The lower end of a domed fibre splice closure admits the cables, carries the interior and forms half of the main seal; 4,000 are needed a year. Five or more branch cables of 10 to 30 mm and one uncut loop with two 28 mm legs enter from below, each under a heat-shrink sleeve, and unused entries must stay tight. From the closure's axis, the dome offers a flat sealing face from radius 128 to 141.5 mm and a skirt of 142.5 mm inner radius. The seal is an O-ring, 252 x 8 mm, 50 Shore A. A clamp with 20° flanks and 135 mm inner radius grips both flanges at 146 mm radius, leaving 3 mm there for this part. The interior's foot has M6 screws at (-3, ±28) and (25.5, 0) mm, and one may pull 1.7 kN. Leak testing at 0.5 bar lifts the dome with 2.8 kN. It works outdoors and under water, from -40 to +65 °C.

Everything here follows from not leaking, so I mould the ports shut and let the fitter saw them open. Six round ports step from 35 to 39 to 50 mm outside: the tip passes 27 mm cable, and a cut above the step passes 33 mm. An oval port takes the loop.

The material is impact copolymer polypropylene, tough at -40 °C, injection moulded in a straight pull. The mould parts at the flange's lower edge, clear of the seal groove, and the sprue is in the middle, which feeds the rim from all sides.

The groove is 10.4 mm wide and 5.7 mm deep. It squeezes the 8 mm cord by about 29% when the dome meets the lands, and the ring fills about 84% of it. Forty-eight gussets back the flange against the clamp. Ribs on both sides stiffen the 3.5 mm floor. The holes for the brass M6 inserts are blind, with about 4.5 mm of plastic below them, so they cannot leak.

The model, in FreeCAD:

```python
"""Base."""

import FreeCAD as App
import Part
from FreeCAD import Vector
from math import atan2, cos, degrees, radians, sin, tan

draft = 0.6  # on most moulded walls
flange_r = 146
flange_z = 147  # top of the base's lip
base_lip = 3
wedge_angle = 20  # backs of both flanges, flanks of the clamp
base_wedge_r = 139
step_r, step_h = 141.5, 7
groove_r, groove_w, groove_depth = 129, 10.4, 5.7  # face groove: 29% squeeze where the lands meet the dome
groove_wall = 3
base_wall = 3.5
cup_r, cup_floor_z = 120, 127
foot_z = 157  # top of the ribs and bosses
port_circle, port_pitch, port_count = 86, 42, 6
port_d, port_neck_d, port_tip_d = 50, 39, 35  # for cable to 27 through the tip, to 33 when sawn above the step
port_tip_h, port_shoulder_h, port_wall = 44, 62, 2.8
oval_y, oval_size = 78, (86, 46)  # for two cables to 32
hub_r, base_rib, gussets = 52, 2.8, 48
star_r, star_h = 14, 20  # ribs under the floor that tie the ports together
insert_d, insert_l, anchor_hole = 8, 12.7, 4  # blind, for M6 heat-set inserts and the screws of cable anchors
kit_circle, kit_angles, kit_boss_r = 98, (47, 133), 8  # seats that are drilled out for a test valve and an earth stud
spine_w = 25
spine_d = 30
foot_out = 13
foot_shift = -3
foot_screws = [(foot_shift, -spine_d / 2 - foot_out), (spine_w / 2 + foot_out, 0), (foot_shift, spine_d / 2 + foot_out)]
clamp_in = 135

origin, up = Vector(0, 0, 0), Vector(0, 0, 1)


def polar(r, angle):
    return r * cos(radians(angle)), r * sin(radians(angle))


def plate(points):
    """A flat face in the XZ plane."""
    corners = [Vector(x, 0, z) for x, z in points]
    return Part.Face(Part.makePolygon(corners + corners[:1]))


def fence(start, end, thick, height, taper=draft):
    """A drafted wall between two points, with rounded ends."""
    run = Vector(*end) - Vector(*start)
    r = thick / 2
    top_r = r - height * tan(radians(taper))
    wall = plate([(-r, 0), (r, 0), (top_r, height), (-top_r, height)]).extrude(Vector(0, run.Length, 0))
    cap = Part.makeCone(r, top_r, height, origin, up, 180)
    wall = wall.multiFuse([cap.rotated(origin, up, 180), cap.translated(Vector(0, run.Length, 0))]).removeSplitter()
    return wall.rotated(origin, up, degrees(atan2(run.y, run.x)) - 90).translated(Vector(*start))


def pocket(start, end, thick, floor, top, taper=draft):
    """The room under an opening at the top, drafted toward its floor."""
    height = top - floor
    floor_thick = thick - 2 * height * tan(radians(taper))
    return fence(start, end, floor_thick, height, -taper).translated(Vector(0, 0, floor))


def tube(r, thick, height):
    slope = height * tan(radians(draft))
    section = plate([(r - thick, 0), (r, 0), (r - slope, height), (r - thick + slope, height)])
    return section.revolve(origin, up, 360)


def copies(part, spots):
    return [part.translated(Vector(*spot)) for spot in spots]


def rounding(before, corner, after, radius):
    """The arc that rounds a corner: its start, middle and end."""
    u, v = (before - corner).normalize(), (after - corner).normalize()
    half = u.getAngle(v) / 2
    inward = (u + v).normalize()
    reach = radius / tan(half)
    return corner + u * reach, corner + inward * (radius / sin(half) - radius), corner + v * reach


def port(inset):
    """A stepped round port, moulded shut; with an inset, its bore."""
    tip, neck, r = port_tip_d / 2 - inset, port_neck_d / 2 - inset, port_d / 2 - inset
    top = cup_floor_z + (1 if inset else -1)
    bottom, end = Vector(0, 0, inset), Vector(tip - 0.8, 0, inset)
    step_out, step_in = Vector(tip, 0, port_tip_h + inset), Vector(neck, 0, port_tip_h + inset)
    shoulder, rim = Vector(r - 1.2, 0, port_shoulder_h + inset / 3), Vector(r, 0, top)
    a = rounding(bottom, end, step_out, 5.5 - inset)
    b = rounding(step_in, shoulder, rim, 25 - inset)
    section = Part.Wire(
        [Part.makeLine(bottom, a[0]), Part.Arc(*a).toShape()]
        + Part.makePolygon([a[2], step_out, step_in, b[0]]).Edges
        + [Part.Arc(*b).toShape()]
        + Part.makePolygon([b[2], rim, Vector(0, 0, top), bottom]).Edges
    )
    return Part.Face(section).revolve(origin, up, 360)


z, outer, thick = flange_z, cup_r + base_wall, base_wall
under, groove_z, land = z - base_lip, z + step_h - groove_depth, groove_r + groove_w
back_z, depth = under - (flange_r - base_wedge_r) * tan(radians(wedge_angle)), foot_z - cup_floor_z
first = -90 - port_pitch * (port_count - 1) / 2
base = plate([
    (0, cup_floor_z), (cup_r - 3, cup_floor_z), (cup_r - 0.5, cup_floor_z + 2.5), (cup_r, foot_z), (cup_r + 3, foot_z), (outer, z + step_h),
    (groove_r - 0.1, z + step_h), (groove_r, groove_z), (land, groove_z), (land + 0.1, z + step_h), (step_r - 1.1, z + step_h), (step_r - 0.1, z + step_h - 1), (step_r, z),
    (flange_r - 0.1, z), (flange_r, under), (base_wedge_r, back_z), (land - 0.7, groove_z - thick), (groove_r - groove_wall + 0.2, groove_z - thick), (groove_r - groove_wall, z + step_h - thick),
    (outer, z + step_h - thick), (outer - 0.5, cup_floor_z), (cup_r - 1, cup_floor_z - thick), (0, cup_floor_z - thick),
]).revolve(origin, up, 360)

gusset = plate([  # under the flange
    (outer - 2, z - 14), (clamp_in - 2, back_z - 2), (base_wedge_r + 1, back_z + 0.7), (base_wedge_r, groove_z - 1),
    (groove_r - 1, groove_z - 1), (groove_r - 1, z + step_h - 2), (outer - 2, z + step_h - 2),
]).extrude(Vector(0, 4, 0)).translated(Vector(0, -2, 0))
blade = pocket((0, 0), (flange_r, 0), 2.4, z - 15, z + step_h)
gusset = gusset.common(blade)
base = base.multiFuse([gusset.rotated(origin, up, (k + 0.5) * 360 / gussets) for k in range(gussets)])

ends = [(first + port_pitch * k, port_circle - port_d / 2) for k in range(port_count)] + [(90, oval_y - oval_size[1] / 2)]
star = tube(star_r, base_rib, star_h).multiFuse(
    [fence(polar(star_r - 1.3, a), polar(r + 3, a), base_rib, star_h) for a, r in ends]
    + copies(tube(kit_boss_r, base_rib, kit_boss_r), [polar(kit_circle, a) for a in kit_angles])
)
base = base.fuse(star.mirror(Vector(0, 0, (cup_floor_z - thick) / 2), up))

# Ports
ports = [polar(port_circle, first + port_pitch * k) for k in range(port_count)]
base = base.multiFuse(copies(port(0), ports)).cut(copies(port(port_wall), ports))
oval_x = (oval_size[0] - oval_size[1]) / 2
left, right = (-oval_x, oval_y), (oval_x, oval_y)
oval = pocket(left, right, oval_size[1], 0, cup_floor_z - 1, 1)
bore = pocket(left, right, oval_size[1] - 2 * thick, thick, cup_floor_z + 1, 1)
base = base.fuse(oval).cut(bore)

# Ribs between the ports, a ring round the hub, and bosses for the spine and the cable anchors
angles = [first + port_pitch * (k + 0.5) for k in range(-1, port_count) if 2 * k + 2 != port_count]
lines = [(polar(hub_r - 1.4, a), polar(cup_r + 1, a)) for a in angles] + [((x, -hub_r + 1.7), (x, -cup_r - 1)) for x in (-5.5, 5.5)]
lines += [((x, 2.5 - hub_r), (x, hub_r - 2.5)) for x in (0, 2 - spine_w / 2)] + [((1 - hub_r, 0), (hub_r - 1.5, 0))]  # under the foot and its heel
anchors = [polar(hub_r, first + port_pitch * k) for k in range(port_count)]
ribs = tube(hub_r, base_rib, depth)
for start, end in lines:
    ribs = ribs.fuse(fence(start, end, base_rib, depth))
ribs = ribs.fuse(Part.makeCone(3, 2.7, depth))  # leads the melt from the sprue to the floor
for spots, d, boss in ((foot_screws, insert_d, 4), (anchors, anchor_hole, 2.5)):
    ribs = ribs.multiFuse(copies(Part.makeCone(d / 2 + boss + 0.3, d / 2 + boss, depth), spots))
    # blind, so that they cannot leak
    ribs = ribs.cut(copies(Part.makeCylinder(d / 2, insert_l + 2, Vector(0, 0, depth - insert_l - 2)), spots))
    ribs = ribs.cut(copies(Part.makeCone(d / 2 - 0.4, d / 2 - 0.1, depth - 1, Vector(0, 0, 1)), spots))
base = base.fuse(ribs.translated(Vector(0, 0, cup_floor_z)))

result = base.removeSplitter()
Part.show(result)
```
